- Holds the coil of a torsion spring in a fly reel's click check. Each reel has two posts: the spring sits on one, and moves to the other when the reel is set for the other hand. 3,000 a year.
- Datum: the floor of the rear plate, anodised aluminium 2 mm thick. It has a 3 mm hole, countersunk at 90° to 4.4 mm on the outside, where nothing may stand proud.
- Coil: 1.1 mm stainless wire, 2.9 mm tall, 10.1 mm outside. Its inside measures 8.1 mm free, 7.9 mm at rest and 7.8 mm fully wound.
- The coil must not climb off in use, yet a fitter must be able to work it on and off.
- The spool turns 5.6 mm above the floor and can come 0.23 mm nearer.
- Side load of a few newtons, thousands of small movements, wet and greased.

The coil shrinks as it is loaded, so the post is 7.5 mm across and stays free inside the fully wound 7.8 mm.

An 8.6 mm head keeps the coil captive. It is only 0.5 mm wider than the free coil and has a 0.6 mm chamfer, so the fitter can twist the coil open and wind it over. Between seat and head there is 3.0 mm for the 2.9 mm coil.

A 10.5 mm seat, 0.4 mm thick, carries the whole coil and keeps its wire off the anodising. The top is 4.6 mm above the floor, which leaves at least 0.77 mm to the spool.

Phosphor bronze suits both jobs: it rubs well against stainless wire, and its 3 mm tail can be spread into the countersink, flush outside. The post is turned from bar and tumbled before riveting.

The model, in FreeCAD:

```python
"""Spring post."""

import FreeCAD as App
import Part
from FreeCAD import Vector

SLIP = 0.1
LEAD_IN = 0.3
PLATE_T = 2
POST_SEAT_T = 0.4
POST_RIVET_D = 3
POST_RIVET_HEAD_D = 4.4
POST_D = 7.5
POST_SEAT_D = 10.5
POST_HEAD_D = 8.6
POST_HEAD_T = 1.2
WIRE_D = 1.1
COIL_PITCH = 1.15
COIL_ANGLE = 565
COIL_RISE = COIL_PITCH * COIL_ANGLE / 360
POST_HEAD_Z = round(POST_SEAT_T + COIL_RISE + WIRE_D + SLIP, 1)

end_z = -PLATE_T
d = POST_RIVET_D
head_d = POST_RIVET_HEAD_D

rivet = Part.makeCylinder(d / 2, PLATE_T, Vector(0, 0, end_z))
seat = Part.makeCylinder(POST_SEAT_D / 2, POST_SEAT_T)
post = Part.makeCylinder(POST_D / 2, POST_HEAD_Z)
head = Part.makeCylinder(POST_HEAD_D / 2, POST_HEAD_T, Vector(0, 0, POST_HEAD_Z))
top_edges = [e for e in head.Edges if e.BoundBox.ZMin > POST_HEAD_Z + POST_HEAD_T / 2]
head = head.makeChamfer(2 * LEAD_IN, top_edges)

rivet_head = Part.makeCone(head_d / 2, d / 2, (head_d - d) / 2, Vector(0, 0, end_z))

result = rivet.multiFuse([seat, post, head, rivet_head]).removeSplitter()
Part.show(result)
```
